- The running surface of a wheel on a machine that steps along a wall in exact increments, on hard indoor floors.
- Datum: the wheel's inner face, on its axis.
- The aluminium wheel centre has a plain rim, 94 mm in diameter and 32 mm wide.
- The axle stands 62.5 mm above the floor.
- On one wheel in four, a measuring roller 12 mm wide presses on the running surface with 10 N, from 14 to 26 mm outboard of the datum. It needs a cylindrical track without run-out.
- Worst load is 320 N on one wheel. The drive must grip without marking the floor.
- A fixed housing stands 5 mm inboard of the datum.
- 1,200 a year.

Grip on a smooth floor calls for rubber, and a plain rim offers nothing to hold a loose tyre. So the NBR tread is moulded and cured directly on the wheel centre, whose rim is first blasted and coated with a bonding agent, since rubber does not stick to bare aluminium. The compound is filled with silica instead of carbon black, which would mark the floor. At 1,200 a year one simple mould is worth having.

Axle height sets the outside at 125 mm, which leaves 15.5 mm of rubber over the rim. The tread covers the rim's full 32 mm.

Both edges are rounded at 6 mm, so that no sharp rim catches when the wheel is dragged sideways. The radius can be no larger: the flat ends 26 mm from the inner face, exactly where the roller's track ends. Moulding alone will not run true enough for measuring, so the outside is turned afterwards, concentric with the wheel's bore.

CAD program (build123d, mm):

```python
"""Tread."""

from build123d import *

UP = (0, 0, 1)
ORIGIN = [(0, 0, 0)]
WHEEL_D = 125
WHEEL_W = 32
RIM_D = 94
TREAD_R = 6


def seat(at, out, along=None):
    """The place at a point whose z looks along out."""
    return Location(Plane(origin=at, z_dir=out, x_dir=along))


def rods(points, way, d, length, mode=Mode.ADD):
    with Locations(*[seat(at, way) for at in points]):
        Cylinder(d / 2, length, align=(Align.CENTER, Align.CENTER, Align.MIN), mode=mode)


def bores(points, way, d, depth):
    rods(points, way, d, depth, Mode.SUBTRACT)


with BuildPart() as tread:
    rods(ORIGIN, UP, WHEEL_D, WHEEL_W)
    fillet(tread.edges().filter_by(GeomType.CIRCLE), TREAD_R)
    bores(ORIGIN, UP, RIM_D, WHEEL_W)

result = tread.part
```
